The sloping front of a bearing heater is 1.5 mm stainless sheet, weakened by the openings for its keypad. This part stiffens it from below. Positions are from the keypad's centre (across, up the slope).

- Openings in the sheet: 47 × 31 mm at (0, 26) for digits; 15.1 mm for keys at 0 and ±26.5 across, −1 and −24 up; 5.4 mm for lamps at (−40, 34), (−40, 18) and (35, −35). All must stay free.
- Six hexagonal standoffs, 5.5 mm across flats, must bear on the sheet itself at (±44, ±49) and (±13.25, −12.5).
- They hold a circuit board 8 mm below the sheet. Its switch bodies stand 3.5 mm high.
- A rib's flange begins 59.5 mm down the slope.
- People lean on the slope with up to 400 N.
- It should not matter which face goes up.
- 400 pieces a year.

What the sheet lacks is bending stiffness, and that grows with the cube of thickness. A 3 mm plate is (3 / 1.5)³ = 8 times as stiff as the sheet over the same width. It also leaves 8 − 3 = 5 mm above the board, so the 3.5 mm switches clear it. I use 304 stainless, which welds to the sheet, and cut it flat by laser.

At 120 × 114 mm it reaches past all the openings onto whole sheet. Its lower edge, 57 mm from the centre, stops 2.5 mm short of the rib.

Key and lamp holes match the sheet's. The display opening is 49 × 33 mm, 1 mm larger all round, so a slight shift does not show. The standoffs pass through 8 mm holes and seat on the sheet, so this plate does not alter the board's distance.

Only the lamps are unsymmetrical. Three more 5.4 mm holes mirror them, and the plate then fits either way up.

The model, in OpenSCAD:

```openscad
// Keypad backing. Spot-welded under the console, either way up; it makes up for the keypad's openings.

$fn = 96;

SIDES = [-1, 1];
CLEAR = [[3, 3.4], [4, 4.5], [5, 5.5], [6, 6.6], [8, 9], [10, 11]];
DISPLAY_SIZE = [47, 31];
DISPLAY_Y = 26;
ROW_PITCH = 16;
KEY_D = 12.5;
KEY_PLAY = 0.6;
KEY_PITCH = 26.5;
KEY_ROWS = [-1, -24];
KEYS = [for (y = KEY_ROWS, k = [-1, 0, 1]) [k * KEY_PITCH, y]];
LAMPS = [[-40, DISPLAY_Y + ROW_PITCH / 2], [-40, DISPLAY_Y - ROW_PITCH / 2], [35, -35]];
LAMP_D = 3;
KEYPAD_STUDS = [
    for (s = SIDES, p = [[44, 49], [KEY_PITCH / 2, (KEY_ROWS[0] + KEY_ROWS[1]) / 2], [44, -49]])
        [s * p[0], p[1]]
];
SHELL_PLAY = 2;
SPACER_HOLE = 8;
BACKING_SIZE = [120, 114];
BACKING_T = 3;

module keypad_openings(window, play = 0) {
    translate([0, DISPLAY_Y])
        square(window, center = true);
    for (p = KEYS)
        translate(p)
            circle(d = KEY_D + KEY_PLAY + play);
    for (p = LAMPS)
        translate(p)
            circle(d = lookup(LAMP_D, CLEAR) + play);
}

module backing() {
    linear_extrude(BACKING_T)
        difference() {
            offset(r = 5)
                offset(delta = -5)
                    square(BACKING_SIZE, center = true);
            keypad_openings(DISPLAY_SIZE + [SHELL_PLAY, SHELL_PLAY], SHELL_PLAY);
            for (p = KEYPAD_STUDS)
                translate(p)
                    circle(d = SPACER_HOLE);
            for (p = LAMPS)
                translate([-p[0], p[1]])
                    circle(d = lookup(LAMP_D, CLEAR) + SHELL_PLAY);
        }
}

backing();
```
